- The open mouth of a sheet steel connection box needs a rim by which it closes against a robot's pedestal.
- Box: 184 x 258 mm outside, 1.9 mm steel, open toward the pedestal. It is permanently joined to this part.
- Datum: the box's centre, y up.
- Pedestal face: flat, 216 mm wide, from y = -131.6 to 151, with a window of 140 x 210 mm. Below y = -131.6 lies the flush edge of a 22 mm thick foot, which can't be drilled.
- A soft gasket between them is squeezed to 1 mm.
- Inside pressure up to 500 Pa; solvent mist outside.
- The box comes off rarely, with hand tools from the rear.
- 150 robots a year, one each.

I make this a flat ring, laser cut from DC01 so that it welds to the box without trouble. It is 3.04 mm thick, heavier than the box's 1.9 mm, because it has to press the gasket between screws up to 202 mm apart. Air pressure hardly counts: 500 Pa over the box's mouth is 24 N.

The opening is 172 x 246 mm. That leaves 4 mm of metal inside the box's wall, so its edge lands fully on the frame. Outside, 214 x 296 mm leaves a land of 15 mm at the sides and 19 mm at top and bottom for weld and screw heads.

Eight 4.5 mm holes stand at x = ±101, the lowest at y = -110. No screw fits at the bottom corners, where the foot begins, so the welded box has to keep that edge stiff.

The part in FreeCAD (millimetres):

```python
"""Box frame."""

import FreeCAD as App
import Part
from FreeCAD import Vector

CLEAR = {3: 3.4, 4: 4.5, 5: 5.5, 6: 6.6, 8: 9, 12: 13.5}
THICK = 3.04

BOX_W = 184
BOX_H = 258
FRAME_W = 214
FRAME_H = 296
FRAME_SCREWS = [Vector(x, y, 0) for x in (-101, 101) for y in (-110, -8, 93, 139)]


def panel(width, height, corner):
    box = Part.makeBox(width, height, THICK, Vector(-width / 2, -height / 2, 0))
    upright = [e for e in box.Edges if e.BoundBox.ZLength > THICK / 2]
    return box.makeFillet(corner, upright)


outline = panel(FRAME_W, FRAME_H, 3)
screw = 4
opening = panel(BOX_W - 12, BOX_H - 12, 5)

plate = outline.cut(opening)
for place in FRAME_SCREWS:
    plate = plate.cut(Part.makeCylinder(CLEAR[screw] / 2, THICK, place))

result = plate
Part.show(result)
```
